- Outer half of a toy robot's right forearm: a ringed drum that carries a drill and bends at the elbow.
- Datum: the elbow axis and the joint plane with the inner half. The arm hangs down.
- Elbow fork: a slot 2.35 mm deep on this side, a 4.4 mm pivot, and a round end of 6.6 mm radius. A 10 N spring, 6.6 across, presses on this half.
- Stop: a rib in the fork, from 3.9 mm radius outward. With the arm straight it spans 15 to 45 degrees above rearward. The arm bends 90 degrees forward.
- Drill: a flange 20.6 across, 18.5 to 19.8 below the axis; below that it reaches 9.3 mm radius.
- Inner half: screw socket 4.5 x 1 deep, 3.4 behind and 12.8 below the axis; dowel hole 1.69, 6 in front and 13 below.
- Elbow torque 0.34 N m, shared by both halves.
- Yearly need: 200,000.

Splitting the forearm lengthwise lets the drill be laid in and trapped. The flange sits in a 1.45 mm groove between a rib and the drum's end lip. The lip closes to 9.45 mm radius and so overlaps the flange by 0.85 mm.

The elbow end is half a tongue, 10 mm across and 2.2 thick, with a 4.6 mm bore. Its rim has a notch, cut down to 3.7 mm radius, in which the fork's rib travels. The notch spans 125 degrees: 30 for the rib, 90 for the bend and 5 spare. Its rear end stops the straight arm. Half of 0.34 N m at 4.45 mm radius is 38 N on 1.1 x 2.2 mm, or 16 MPa, against about 42 for ABS at yield.

The drum starts about 7 mm below the axis, clear of the fork's end. Its rings reach 12.4 mm radius. Boss and dowel stand on this half, so the screw goes in from the hidden inner side. Everything draws sideways from the joint plane, in a plain two-part mould.

CAD program (CadQuery, mm):

```python
"""Right forearm outer."""

import math
import cadquery as cq

CORE_DRAFT, PIN_DRAFT = 0.7, 0.55
PILOT_D, BOSS_D = 1.8, 4.4
SPIGOT = 1.0  # a screw boss reaches this far into the other half
DOWEL_D, DOWEL_L, POST_D = 1.6, 2.0, 3.6
PLAY = 0.2  # running fits in mouldings, on the diameter
ELBOW_RANGE = 90
TONGUE_D, TONGUE_HALF = 10, 2.2
ELBOW_PAD_D = 7.4  # the inner cheek's friction face, and the floor of the notch in the tongue's rim
ELBOW_RIB, NOTCH_OVERRUN = (105, 135), 5  # the stop in that notch, in degrees from the straight forearm, and the room left behind it
DRUM = [(4.4, -7.2), (9.4, -8.2), (11.6, -9.8, 0.7), (11.2, -10.6), (12.3, -11.2, 0.6), (12.4, -12.8, 0.9), (11.5, -13.5), (12.4, -14.2, 0.9), (12.4, -16.6, 0.9), (11.5, -17.3),
        (12.3, -18, 0.8), (11.9, -21, 1.4), (10.2, -21.4)]
DRUM_BORE = 21
DRUM_SCREW, DRUM_DOWEL = (3.4, -12.8), (-6, -13)
DRILL_STEPS = [(-19.8, 8.2, -30, 7.6), (-30.6, 6.2, -37, 5.7), (-37.5, 4.6, -43, 4.2), (-43.4, 3.6, -50.5, 3.1)]  # z, radius, z, radius
DRILL_RIB_H = 1.1
DRILL_FLANGE = (20.6, -18.5)


def polar(radius, degrees):
    return radius * math.cos(math.radians(degrees)), radius * math.sin(math.radians(degrees))


def turned(centre, section):
    """A solid of revolution along x through the centre (y, z), from its section (x, radius)."""
    return cq.Workplane("XY", origin=(0, *centre)).polyline(section).close().revolve(360, (0, 0), (1, 0))


def narrowed(d, depth):
    """The radius of a cored hole at that depth."""
    return d / 2 - depth * math.tan(math.radians(PIN_DRAFT))


def widened(d, reach):
    """The radius of a post at its root."""
    return d / 2 + reach * math.tan(math.radians(CORE_DRAFT))


# Half of the forearm's tongue, about the elbow. The upper arm's rib runs in the notch in its rim.
heading = -90
start, end = heading + ELBOW_RIB[0], heading + ELBOW_RIB[1] + ELBOW_RANGE + NOTCH_OVERRUN
notch = [(0, 0), *(polar(TONGUE_D, turn) for turn in (start, (start + end) / 2, end))]
tongue = (
    cq.Workplane("YZ").circle(TONGUE_D / 2).extrude(-TONGUE_HALF)
    .cut(cq.Workplane("YZ").polyline(notch).close().extrude(-TONGUE_HALF))
    .union(cq.Workplane("YZ").circle(ELBOW_PAD_D / 2).extrude(-TONGUE_HALF))
    .union(cq.Workplane("YZ").center(0, -5).rect(TONGUE_D, 10).extrude(-TONGUE_HALF))
)

# The right forearm, a ringed drum, drawn hanging from the elbow. The drill's flange lies between its lip and a rib.
flange_z, room = DRILL_FLANGE[1], DRUM_BORE / 2
lip, neck = DRILL_STEPS[0][0] - 0.1, DRILL_STEPS[0][1] + DRILL_RIB_H + 0.15

top = (0, DRUM[0][1] + 0.15)
profile = cq.Sketch().polygon([top, *(p[:2] for p in DRUM), (0, DRUM[-1][1] - 0.2), top])
for point in DRUM:
    if len(point) > 2:
        r, z, radius = point
        profile = profile.reset().vertices(cq.selectors.NearestToPointSelector((r, z, 0))).fillet(radius)
profile = profile.reset()

outside = cq.Workplane("YZ").placeSketch(profile).revolve(180, (0, 0), (0, 1)).union(tongue)

# Bosses from the wall to the seam
dowel_post = turned(DRUM_DOWEL, [(0, 0), (0, POST_D / 2), (-13, widened(POST_D, 13)), (-13, 0)])
screw_post = turned(DRUM_SCREW, [(0, PILOT_D / 2), (0, BOSS_D / 2), (-14, widened(BOSS_D, 14)), (-14, 0), (-9, 0), (-9, narrowed(PILOT_D, 9))])

inside = (
    cq.Workplane("YZ")
    .polyline([(0, -8.4), (4.2, -8.5), (8.7, -9.5), (room, -11.7), (room, flange_z + 1.4), (8.6, flange_z + 1.2), (8.6, flange_z + 0.1), (room, flange_z + 0.05),
               (room, lip), (neck, lip - 0.05), (neck, lip - 3), (0, lip - 3.2)])
    .close()
    .revolve(180, (0, 0), (0, 1))
    .union(cq.Workplane("YZ", origin=(1, 0, 0)).circle((BOSS_D + PLAY) / 2).extrude(-5))
    .cut(dowel_post)
    .cut(screw_post)
)

# The end of the screw boss that enters the other half, with a lead-in
spigot = turned(DRUM_SCREW, [(0, PILOT_D / 2), (0, BOSS_D / 2), (SPIGOT - 0.3, BOSS_D / 2), (SPIGOT, BOSS_D / 2 - 0.3), (SPIGOT, PILOT_D / 2)])
dowel = cq.Workplane("YZ", origin=(0, *DRUM_DOWEL)).circle(DOWEL_D / 2).extrude(DOWEL_L).faces(">X").edges().fillet(0.3)

result = outside.cut(inside).union(spigot).union(dowel)
```
